The carriage of a lifting column rides on two rails, with two runner blocks on each. This piece joins one rail's pair of runners to the carriage's side wall.

Measured from the piece's centre:
- Runners at ±230 mm in height, each 86 mm wide with a steel body 97 mm long. Each has four M12 threads, 17 mm deep, at ±30 mm both ways from its middle.
- The side wall, 25.4 mm thick and 644.6 mm high, meets the back along the centre line. The screws are driven from that side.
- Rubber buffers, 80 mm across, meet the ends at ±322.3 mm with up to 45 kN.
- In an emergency stop, one runner pulls away with 66 kN.

All four runner faces have to lie in one plane on the finished carriage. The shop needs 80 a year.

Runners bind on faces that are out of plane, and welding moves the faces. I therefore start from 25.4 mm mild steel plate, plasma-cut to 100 × 644.6 mm, weld it in, and take off 3 mm after stress relief. Both plates are milled in one setting, which leaves 22.4 mm.

That thickness is checked at the side wall's face. Two screws pull with 33 kN, 17.3 mm away from it. Over the runner's 97 mm that bends the plate to 571,000 / 8,110 = 70 MPa.

The width of 100 mm covers the runner with 7 mm to spare on each side. Eight plain 13.5 mm holes take the M12 screws, and their heads clear the wall by about 8 mm. An M12 × 35 screw then has 12.6 mm of thread in the runner and can't bottom.

The ends are left square, as faces for the buffers.

The model, in CadQuery:

```python
"""Runner plate, about its middle; it lies with the runners' face on z = 0, and y is the height."""

import cadquery as cq

PLATE_13 = 12.7
PLATE_25 = 25.4
SEAT_STOCK = 3  # the carriage is welded and stress-relieved first; then its seats are cut so deep
CLEAR = {4: 4.5, 5: 5.5, 6: 6.6, 8: 9, 10: 11, 12: 13.5, 16: 17.5}


def mirrored(points, x=False, y=False):
    """The points, and their images across the middle lines."""
    return [(a * u, b * v) for u, v in points for a in ((1, -1) if x and u else (1,)) for b in ((1, -1) if y and v else (1,))]


def corners(u, v):
    return mirrored([(u, v)], x=True, y=True)


def moved(points, u=0, v=0):
    return [(a + u, b + v) for a, b in points]


RUNNER_HOLES, RUNNER_Z = corners(30, 30), 230
RUNNER_PLATE_HOLES = moved(RUNNER_HOLES, v=RUNNER_Z) + moved(RUNNER_HOLES, v=-RUNNER_Z)
CARRIAGE_H = 670
CHEEK_H = CARRIAGE_H - 2 * PLATE_13
RUNNER_PLATE_W, RUNNER_PLATE_T = 100, PLATE_25 - SEAT_STOCK


def make_runner_plate():
    return (
        cq.Workplane("XY")
        .rect(RUNNER_PLATE_W, CHEEK_H)
        .extrude(RUNNER_PLATE_T)
        .faces(">Z")
        .workplane(origin=(0, 0, 0))
        .pushPoints(RUNNER_PLATE_HOLES)
        .hole(CLEAR[12])
    )


result = make_runner_plate()
```
